Frame that holds one level of crossed springs in a laboratory shaking rack. The springs grip tubes and flasks.

- Datum: centre of the frame's top
- Springs: 3.6 mm across, hooked at both ends, stretched to about 7 N each. Those along the rack are 174 mm long when fitted, those across it 188 mm
- Tubes: 16.5 mm in diameter, at least 60, touched lightly on all four sides
- The springs along the rack should also be movable, to grip thinner vessels
- Flasks up to 105 mm across push through from above
- Rack sides: vertical walls 200 mm apart and 186 mm long, which carry the frame
- Two levels in each rack, 600 frames a year
- Hot water to 80 °C, 70% ethanol

A 20 mm pitch less a 3.6 mm spring leaves 16.4 mm, just under the tube's 16.5 mm. Ten springs along the rack and nine across make 9 × 8 = 72 cells.

The frame is 1 mm 304 sheet, laser-cut, folded and passivated. It measures 200 × 186 mm, with a 181 × 167 mm opening so that flasks pass. Ten springs at 7 N pull each end inwards with 70 N. A flat border alone would be weak against that, so all four edges turn down 12 mm. The side rims also give the rack's walls a face for spot welding.

The spring hooks sit in 2 mm holes, 2.5 mm from the opening's edge. At the two ends the holes come every 10 mm, nineteen in a row, although ten springs are fitted. A spring can so be moved by half a pitch for a thinner vessel. The springs across have nine holes a side, at 20 mm.

The model, in CadQuery:

```python
"""Grid frame."""

import cadquery as cq

T = 1
RACK_W = 200
RACK_L = 186
TRAY_RIM = 12
PITCH = 20
LONG_SPRINGS = 10
CROSS_SPRINGS = 9
LONG_L, CROSS_L = RACK_L - 12, RACK_W - 12


def fold(plane, width, length):
    """A strip with both ends bent down into rims, the bends one thickness inside."""
    x = width / 2
    return (
        cq.Workplane(plane)
        .moveTo(x, -TRAY_RIM)
        .lineTo(x, -2 * T)
        .tangentArcPoint((-2 * T, 2 * T))
        .lineTo(2 * T - x, 0)
        .tangentArcPoint((-2 * T, -2 * T))
        .lineTo(-x, -TRAY_RIM)
        .lineTo(T - x, -TRAY_RIM)
        .lineTo(T - x, -2 * T)
        .tangentArcPoint((T, T))
        .lineTo(x - 2 * T, -T)
        .tangentArcPoint((T, -T))
        .lineTo(x - T, -TRAY_RIM)
        .close()
        .extrude(length / 2, both=True)
    )


def tray():
    """The plate with its four rims, before the opening and the holes are cut."""
    return fold("XZ", RACK_W, RACK_L - 4 * T).union(fold("YZ", RACK_L, RACK_W - 4 * T))


opening = (
    cq.Workplane("XY")
    .rect(CROSS_L - 7, LONG_L - 7)
    .extrude(-T)
    .edges("|Z")
    .fillet(1)
)
long_holes = (
    cq.Workplane("XY")
    .rarray(PITCH / 2, LONG_L, 2 * LONG_SPRINGS - 1, 2)
    .circle(2 / 2)
    .extrude(-T)
)
cross_holes = (
    cq.Workplane("XY")
    .rarray(CROSS_L, PITCH, 2, CROSS_SPRINGS)
    .circle(2 / 2)
    .extrude(-T)
)

result = tray().cut(opening).cut(long_holes).cut(cross_holes)
```
